This tray carries a window robot's units over wet glass, under 3 kPa of vacuum; 100,000 a year. In mm from the body's middle, z from the glass, it meets a shell 290 x 150, 137 at the waist, at z 38, screwed at (±26,±128), (59,-38), (-59,38); discs topped at z 11 on axes (0,±73), lip seals radius 49-52; their drives, half a turn apart, with bosses 16 wide and screws at (-27.2,100.2), (-23.6,42.7), (27,34.6), (37,122.8), z 26.2; a fan duct sealing at radius 35, z 26, its screws at radius 43.5, 39° off x, z 27.4; tanks on z 18 with 21 wide nozzles, 10 wide fillers at (±51.2,0), screws at (±51.2,±21); a board screwed at (52,-62), (52,-98), z 23, its vacuum tube at (37,-50); and a buzzer to be heard at (-41,117). A rope pulls 785 N toward -y on a 1.2 plate, eye (0,-138), between the end screws.

Two loads shape this tray: vacuum under its floor and the rope at its end. It is moulded in ABS with 2 mm walls, since one shot forms every boss, groove and opening at this volume.

Under each seal's circle the vacuum pulls the floor with 3 kPa x π x 49² mm² = 23 N. A hub ring and six radial ribs, 2.8 mm deep, stiffen it there. Walls 1.5 mm thick make a groove for each seal. Inside the round duct wall, two windows let each disc's air in.

The plate gives each end tower 392 N. On 9.4 mm of tower and 1.2 mm of plate that is a bearing pressure of 35 MPa, close to the limit of ABS, which no rib relieves. The pull also acts 19.4 mm above the floor: its 7.6 N m would bend a bare tower, 10.1 mm across with a 7 mm bore at its foot, at 98 MPa, over twice what ABS bears, so ribs tie the towers to the wall, the floor and the rope's pocket.  A pull test must confirm the towers.

Slots in the floor let the buzzer be heard, and a hollow spigot takes the vacuum tube.

The model, in FreeCAD:

```python
"""Chassis."""

import math
import FreeCAD as App
import Part
from FreeCAD import Vector

BODY = (145, 75, 69.5)
DISC_Y = 73  # each disc axis from the middle
DRAFT = 1
SEAT_DRAFT = 0.6  # ribs, bores and slots
FLOOR_Z = 16
WALL = 2
FLOOR_TOP = FLOOR_Z + WALL
RIM_Z = 38
SCREW_PILOT = 2.3
SCREW_CLEAR = 3.2
SMALL_PILOT = 1.75
SMALL_CLEAR = 2.5
BOSS_D, SMALL_BOSS_D = 6.2, 4.8
EAR_T = 1.8
WELL_D = 6.4  # takes a screw's head
EYE_Y, EYE_D, EYE_LUG = -138, 6, 3.5
EYE_RECESS = [(0, EYE_Y, 5), (0, EYE_Y - 12, 7)]
END_SCREWS = [(x, y) for x in (-26, 26) for y in (-128, 128)]
EYE_SCREWS = [(x, y) for x, y in END_SCREWS if y < 0]
EYE_PLATE, EYE_PLATE_T = [(0, EYE_Y, 5.7), *[(x, y, 7.4) for x, y in EYE_SCREWS[::-1]]], 1.2
EYE_PLATE_Z = RIM_Z - EYE_PLATE_T
WAIST_SCREWS = [(59, -38), (-59, 38)]
WALL_LEAN = 2.5
SEAL_IN, SEAL_OUT, SEAL_RIB, SEAL_RIB_Z = 49, 52, 1.5, 14
AIR_WINDOW_R = 47
FLOOR_RIBS, FLOOR_RIB_T, FLOOR_RIB_Z, FLOOR_HUB_R = 6, 1.2, 13.2, 10
CHAMBER_R, CHAMBER_TOP = 34, 26
TAP_AT, TAP_TOP, TAP_L = (37, -50), 32, 7
SPIGOT_D, SPIGOT_BORE = 3.3, 1.3
TOWER_D, EYE_RIB_T, EYE_GUSSET = WELL_D + 3, 1.6, 14
GRILLE_R, GRILLE_W, GRILLE_ANGLES = (58, 62), 1.6, (122, 145)
COVER_Z = CHAMBER_TOP + 1.4
FAN_EAR_R, FAN_EAR_ANGLES = 43.5, (39, 141, 219, 321)
SPLIT_Z = 28
CASE_EARS = [(-27.2, 27.2, 135), (-23.6, -30.3, 232), (27, -38.4, 270), (37, 49.8, 82)]  # place, and the way it points
CASE_BOSS_D = 16
NOZZLE_W = 21
NOZZLE_X = 64.6
TANK_X = 51.2
TANK_SCREWS = [(TANK_X, y) for y in (-21, 21)]
FILLER_AT = (TANK_X, 0)
FILLER_D = 10
FILLER_Z = 14.6
O_RING_SEAT_D = 13.8
O_RING_SEAT_H = 1.2
SPRAY_Z = 23
SPRAY_HOLES = [(52, -62), (52, -98)]
CENTRE = [(0, 0)]
UP = Vector(0, 0, 1)


def polar(r, angle):
    return r * math.cos(math.radians(angle)), r * math.sin(math.radians(angle))


def lean(height, draft=DRAFT):
    return abs(height) * math.tan(math.radians(draft))


def both_drives(places):
    """Places about a drive's axis, in the body, for the two drives half a turn apart."""
    return [(s * p[0], s * (p[1] + DISC_Y)) for s in (1, -1) for p in places]


def both_sides(places):
    return [(s * x, s * y) for s in (1, -1) for x, y in places]


DISC_AXES = both_drives(CENTRE)
FAN_EARS = [polar(FAN_EAR_R, a) for a in FAN_EAR_ANGLES]


def plan(z, half, end, middle, inset=0):
    """The body's outline: two round ends joined by tangent arcs, waisted or barrelled."""
    half, end, middle = half - inset, end - inset, middle - inset
    touch = 2 * math.atan((end - middle) / (half - end))
    x, y = end * math.cos(touch), half - end - end * math.sin(touch)
    arcs = [((x, y), (0, half), (-x, y)), ((-x, y), (-middle, 0), (-x, -y)), ((-x, -y), (0, -half), (x, -y)), ((x, -y), (middle, 0), (x, y))]
    return Part.Wire([Part.Arc(*[Vector(*p, z) for p in arc]).toShape() for arc in arcs])


def belt(z, circles, inset=0):
    """The outline of a belt drawn tight, anticlockwise, round circles (x, y, r)."""
    pairs = list(zip(circles, circles[1:] + circles[:1]))
    ways = [math.atan2(b[1] - a[1], b[0] - a[0]) - math.acos((a[2] - b[2]) / math.dist(a[:2], b[:2])) for a, b in pairs]
    on = lambda c, way: Vector(c[0] + (c[2] - inset) * math.cos(way), c[1] + (c[2] - inset) * math.sin(way), z)
    edges = []
    for k, (a, b) in enumerate(pairs):
        wrap = (ways[k] - ways[k - 1]) % math.tau
        edges += [Part.Arc(on(a, ways[k - 1]), on(a, ways[k] - wrap / 2), on(a, ways[k])).toShape(), Part.LineSegment(on(a, ways[k]), on(b, ways[k])).toShape()]
    return Part.Wire(edges)


def belt_prism(circles, z0, z1, inset=0, draft=DRAFT):
    """From z0 to z1, narrowing by the draft."""
    return Part.makeLoft([belt(z0, circles, inset), belt(z1, circles, inset + lean(z1 - z0, draft))], True, True)


def lug(x, y, way, r, reach=6):
    """A lug of radius r, running back from (x, y) against the way it points."""
    back = polar(reach, way)
    return [(x, y, r), (x - back[0], y - back[1], r)]


def pegs(places, z0, z1, d, draft=SEAT_DRAFT):
    """Round bosses or holes, d across at z0 and narrowing toward z1."""
    ends = [d / 2, d / 2 - lean(z1 - z0, draft)][::1 if z1 > z0 else -1]
    bases = [Vector(x, y, min(z0, z1)) for x, y in places]
    if draft:
        return [Part.makeCone(*ends, abs(z1 - z0), base) for base in bases]
    return [Part.makeCylinder(d / 2, abs(z1 - z0), base) for base in bases]


def bars(places, z0, z1, size, draft=SEAT_DRAFT):
    """Oblong ribs or slots, of that size at z0 and narrowing toward z1."""
    solids = []
    for x, y in places:
        outlines = []
        for z, less in [(z0, 0), (z1, 2 * lean(z1 - z0, draft))]:
            a, b = (size[0] - less) / 2, (size[1] - less) / 2
            corners = [(-a, -b), (a, -b), (a, b), (-a, b), (-a, -b)]
            outlines.append(Part.makePolygon([Vector(x + i, y + j, z) for i, j in corners]))
        solids.append(Part.makeLoft(outlines, True, True))
    return solids


def turned(points, places=CENTRE):
    """A profile of (radius, z) points, revolved at each place."""
    solids = []
    for x, y in places:
        profile = Part.Face(Part.makePolygon([Vector(x + r, y, z) for r, z in points + points[:1]]))
        solids.append(profile.revolve(Vector(x, y, 0), UP, 360))
    return solids


def ring(inner, outer, z0, z1, places=CENTRE, draft=0):
    """A round wall between two radii at z0, thinning toward z1."""
    less = lean(z1 - z0, draft)
    return turned([(inner, z0), (outer, z0), (outer - less, z1), (inner + less, z1)], places)


def mouths(places, z, d, way, size=0.4):
    """Lead-in chamfers for holes that run from z in the direction way (1 up, -1 down)."""
    return turned([(0, z), (d / 2 + size, z), (d / 2 - 0.1, z + way * (size + 0.1)), (0, z + way * (size + 0.1))], places)


def pilots(places, z0, z1, d):
    """Cored holes for thread-forming screws, which enter at z0."""
    return pegs(places, z0, z1, d + 0.05, 0.5) + mouths(places, z0, d, 1 if z1 > z0 else -1, 0.35)


def nozzle_notches():
    return bars([(s * (NOZZLE_X + 2), 0) for s in (1, -1)], FLOOR_TOP, RIM_Z, (8, NOZZLE_W + 0.2), -SEAT_DRAFT)


def edges_at(shape, z):
    return [e for e in shape.Edges if abs(e.CenterOfMass.z - z) < 0.001]


towers = END_SCREWS + WAIST_SCREWS
case_screws = both_drives(CASE_EARS)

room = Part.makeLoft([plan(FLOOR_TOP, *BODY, WALL + WALL_LEAN - 0.2), plan(RIM_Z, *BODY, WALL)], True, True)
room = room.makeFillet(1, edges_at(room, FLOOR_TOP))
room = room.cut(belt_prism(EYE_RECESS, RIM_Z, FLOOR_Z, -1.7, -DRAFT))
# ribs under the eye plate tie its two towers to the wall, the rope's pocket and the floor
for x, y in EYE_SCREWS:
    room = room.cut(bars([(x, y - 8)], EYE_PLATE_Z, FLOOR_TOP, (EYE_RIB_T, 16), -SEAT_DRAFT))
    room = room.cut(belt_prism([(x, y, EYE_RIB_T / 2), (0, EYE_Y + 2, EYE_RIB_T / 2)], EYE_PLATE_Z, FLOOR_TOP, 0, -SEAT_DRAFT))
    gusset = lambda z, reach, thick: belt(z, lug(x, y, math.copysign(65, x) - 90, thick / 2, TOWER_D / 2 + reach))
    room = room.cut(Part.makeLoft([gusset(FLOOR_TOP, EYE_GUSSET, EYE_RIB_T + 0.4), gusset(EYE_PLATE_Z, -1, EYE_RIB_T)], True, True))

chassis = Part.makeLoft([plan(FLOOR_Z, *BODY, WALL_LEAN), plan(RIM_Z, *BODY)], True, True)
chassis = chassis.makeFillet(2.5, edges_at(chassis, FLOOR_Z))
chassis = chassis.cut(room.Solids)
# eyelet lug, over a pocket for the rope
chassis = chassis.cut(belt_prism(EYE_RECESS, RIM_Z - EYE_LUG, FLOOR_Z - 1, 0.2, -DRAFT))
chassis = chassis.cut(pegs([(0, EYE_Y)], RIM_Z - EYE_LUG, RIM_Z, EYE_D, -DRAFT))
chassis = chassis.cut(belt_prism(EYE_PLATE, EYE_PLATE_Z, RIM_Z, -0.1, 0))
chassis = chassis.cut(nozzle_notches())
# towers for the shell's screws
chassis = chassis.fuse(pegs(towers, RIM_Z, FLOOR_TOP, TOWER_D, -DRAFT)).removeSplitter()
chassis = chassis.cut(pegs(towers, RIM_Z - WALL, FLOOR_Z, WELL_D, -DRAFT))
chassis = chassis.cut(pegs(towers, RIM_Z - WALL, RIM_Z, SCREW_CLEAR, 0))
# vacuum chamber, with a window to each disc
chassis = chassis.fuse(ring(CHAMBER_R, CHAMBER_R + WALL, FLOOR_TOP, CHAMBER_TOP, draft=DRAFT))
window_r, corner_r = CHAMBER_R - 0.3, 1
corner_y = (DISC_Y ** 2 + (window_r - corner_r) ** 2 - (AIR_WINDOW_R - corner_r) ** 2) / (2 * DISC_Y)
corner = Vector(math.sqrt((window_r - corner_r) ** 2 - corner_y ** 2), corner_y, FLOOR_Z)
outward = (corner - Vector(0, 0, FLOOR_Z)).normalize()
inward = (corner - Vector(0, DISC_Y, FLOOR_Z)).normalize()
right = [corner + way * corner_r for way in (inward, (inward + outward).normalize(), outward)]
left = [Vector(-p.x, p.y, p.z) for p in right[::-1]]
window = Part.Face(Part.Wire([
    Part.Arc(*right).toShape(),
    Part.Arc(right[2], Vector(0, window_r, FLOOR_Z), left[0]).toShape(),
    Part.Arc(*left).toShape(),
    Part.Arc(left[2], Vector(0, DISC_Y - AIR_WINDOW_R, FLOOR_Z), right[0]).toShape(),
])).extrude(UP * WALL)
chassis = chassis.cut([window, window.rotated(Vector(0, 0, 0), UP, 180)])
chassis = chassis.fuse(turned([(0, FLOOR_TOP), (2.4, FLOOR_TOP), (2.2, TAP_TOP - TAP_L), (SPIGOT_D / 2, TAP_TOP - TAP_L), (SPIGOT_D / 2 - 0.07, TAP_TOP - 0.6),
                               (SPIGOT_D / 2 - 0.4, TAP_TOP), (0, TAP_TOP)], [TAP_AT]))
chassis = chassis.cut(pegs([TAP_AT], TAP_TOP, FLOOR_Z, SPIGOT_BORE, -SEAT_DRAFT))
# grooves for the disc seals, and holes for the gear cases
for wall, side in ((SEAL_IN, 1), (SEAL_OUT, -1)):
    back = wall - side * SEAL_RIB
    chassis = chassis.fuse(turned([(back, FLOOR_Z), (wall, FLOOR_Z), (wall, SEAL_RIB_Z + 0.3), (wall - side * 0.3, SEAL_RIB_Z), (back + side * 0.05, SEAL_RIB_Z)], DISC_AXES))
chassis = chassis.cut(pegs(DISC_AXES, FLOOR_Z, FLOOR_TOP, CASE_BOSS_D + 0.3, 0))
chassis = chassis.cut(mouths(DISC_AXES, FLOOR_TOP, CASE_BOSS_D + 0.3, -1))
# ribs that hold the floor against the vacuum
chassis = chassis.fuse(ring(FLOOR_HUB_R, FLOOR_HUB_R + FLOOR_RIB_T, FLOOR_Z, FLOOR_RIB_Z, DISC_AXES))
root, end = FLOOR_HUB_R + FLOOR_RIB_T / 2, SEAL_IN - SEAL_RIB / 2
outline = [(root, FLOOR_Z), (root, FLOOR_RIB_Z), (end - 8, FLOOR_RIB_Z), (end - 1, SEAL_RIB_Z), (end, SEAL_RIB_Z), (end, FLOOR_Z)]
rib = Part.Face(Part.makePolygon([Vector(r, -FLOOR_RIB_T / 2, z) for r, z in outline + outline[:1]])).extrude(Vector(0, FLOOR_RIB_T, 0))
ribs = [rib.rotated(Vector(0, 0, 0), UP, k * 360 / FLOOR_RIBS).translated(Vector(x, y, 0)) for x, y in DISC_AXES for k in range(FLOOR_RIBS)]
chassis = chassis.fuse(ribs).removeSplitter()
# bosses
chassis = chassis.fuse(pegs(case_screws, SPLIT_Z - EAR_T, FLOOR_TOP, BOSS_D, -SEAT_DRAFT))
chassis = chassis.cut(pilots(case_screws, SPLIT_Z - EAR_T, FLOOR_TOP, SCREW_PILOT))
chassis = chassis.fuse(pegs(FAN_EARS, COVER_Z, FLOOR_TOP, BOSS_D, -SEAT_DRAFT))
chassis = chassis.cut(pilots(FAN_EARS, COVER_Z, FLOOR_TOP, SCREW_PILOT))
chassis = chassis.fuse(pegs(SPRAY_HOLES, SPRAY_Z, FLOOR_TOP, SMALL_BOSS_D, -SEAT_DRAFT))
chassis = chassis.cut(pilots(SPRAY_HOLES, SPRAY_Z, FLOOR_TOP - 0.6, SMALL_PILOT))
# holes for the tanks, with a seat for the O-ring round each filler
fillers = both_sides([FILLER_AT])
chassis = chassis.cut(pegs(both_sides(TANK_SCREWS), FLOOR_Z, FLOOR_TOP, SMALL_CLEAR, 0))
chassis = chassis.fuse(pegs(fillers, FLOOR_Z, FILLER_Z + 0.2, O_RING_SEAT_D + 3, 20))
chassis = chassis.cut(pegs(fillers, FILLER_Z, FLOOR_TOP, FILLER_D + 0.3, 0))
chassis = chassis.cut(pegs(fillers, FLOOR_TOP - O_RING_SEAT_H, FLOOR_TOP, O_RING_SEAT_D, 0))


# grille for the buzzer
def grille_point(r, angle, past=0):
    """A point about the first disc's axis, moved on along the tangent."""
    x, y = polar(r, angle)
    dx, dy = polar(past, angle + 90)
    return Vector(DISC_AXES[0][0] + x + dx, DISC_AXES[0][1] + y + dy, FLOOR_Z)


first, last = GRILLE_ANGLES
for r in GRILLE_R:
    inner, outer = r - GRILLE_W / 2, r + GRILLE_W / 2
    slot = Part.Wire([
        Part.Arc(grille_point(outer, first), grille_point(outer, (first + last) / 2), grille_point(outer, last)).toShape(),
        Part.Arc(grille_point(outer, last), grille_point(r, last, GRILLE_W / 2), grille_point(inner, last)).toShape(),
        Part.Arc(grille_point(inner, last), grille_point(inner, (first + last) / 2), grille_point(inner, first)).toShape(),
        Part.Arc(grille_point(inner, first), grille_point(r, first, -GRILLE_W / 2), grille_point(outer, first)).toShape(),
    ])
    chassis = chassis.cut(Part.Face(slot).extrude(UP * WALL))

result = chassis.removeSplitter()
Part.show(result)
```
